An inductive switch has to sit inside the pump's closed arm box and see a steel target go by. I want one part that carries the switch, closes the opening and takes the cable gland.

The opening is a 19 mm round window in a flat pad, 24 x 34 mm. Its axis is the datum. M3 screw holes lie 12 mm either side of it along the pad's length. The 14 mm target travels across the pad's width, 35.5 mm inside the pad's face, and its edge passes 3.3 mm from the axis. On the pump's outer side, an arm comes within 2.5 mm of the axis.

The switch is 27 x 8 x 5.5 mm and senses through its broad face near one end. Its rated range is 3 mm, and the target should pass about 1 mm from it. Its two M2 screws are 8 mm apart. Its 3.2 mm cable and two thin wires leave through an M12 x 1.5 gland with 7 mm of thread. The air outside carries acid fumes. We'll need 1,200 a year.

Plate, gland boss and switch shelf make one PVC moulding. PVC stands the fumes and, unlike metal, does not disturb an inductive switch.

The shelf reaches 40 mm in, which puts the switch's sensing end just past the target's line at 35.5 mm. Its face lies 3 mm from the axis on the side away from the target. With the 5.5 mm switch on it, and allowing for draft, the gap to the target is 1.1 mm.

The shelf is also set 3 mm toward the pump, so the 8 mm wide switch clears the arm by 1.5 mm. At 7 x 3.5 mm its far corner is 9.2 mm from the axis and just passes the 19 mm window.

Two 3 mm holes in the shelf take threaded inserts for the M2 screws, and a slide in the mould cores them. The 21 x 31 mm plate covers the window and has two 3.4 mm screw holes.

The boss holds 7.5 mm of M12 thread for the gland. A 5.6 mm hole behind it passes the cable and wires beside the shelf.

The part in CadQuery (millimetres):

```python
"""Sensor holder."""

import cadquery as cq

HOLDER_SCREWS = 24
HOLDER_W, HOLDER_L, HOLDER_T, HOLDER_BOSS_D, HOLDER_BOSS_H, GLAND_THREAD = 21, 31, 3, 16, 9, 12
SHELF_L, SHELF_AT, SHELF_IN, SHELF_T, SHELF_W, INSERT_D, CABLE_HOLE = 40, -3, 3, 3.5, 7, 3, 5.6  # the shelf for the switch
SWITCH_SCREWS = (18, 26)


def holder_moulding():
    """The gland's boss stands on its outer face (+z); a shelf carries the switch in through the window, clear of the arm (+x) and facing the target (+y)."""
    plate = cq.Sketch().rect(HOLDER_W, HOLDER_L).vertices().fillet(2)
    boss = (
        cq.Workplane("XY", origin=(0, 0, HOLDER_T))
        .circle(HOLDER_BOSS_D / 2)
        .extrude(HOLDER_BOSS_H - HOLDER_T, taper=1)
    )
    shelf = (
        cq.Workplane("XY")
        .center(-SHELF_IN, SHELF_AT - SHELF_T / 2)
        .rect(SHELF_W, SHELF_T)
        .extrude(SHELF_L, taper=0.5)
        .mirror("XY")
    )
    return (
        cq.Workplane("XY")
        .placeSketch(plate)
        .extrude(HOLDER_T, taper=1)
        .union(boss)
        .faces(">Z")
        .workplane(origin=(0, 0, 0))
        .cboreHole(CABLE_HOLE, GLAND_THREAD, HOLDER_BOSS_H - 1.5)
        .pushPoints([(0, -HOLDER_SCREWS / 2), (0, HOLDER_SCREWS / 2)])
        .hole(2 * 1.7)
        .union(shelf)
    )


inserts = (
    cq.Workplane("XZ", origin=(0, SHELF_AT, 0))
    .pushPoints([(-SHELF_IN, -at) for at in SWITCH_SCREWS])
    .circle(INSERT_D / 2)
    .extrude(1.5 * SHELF_T, both=True)
)

result = holder_moulding().cut(inserts)
```
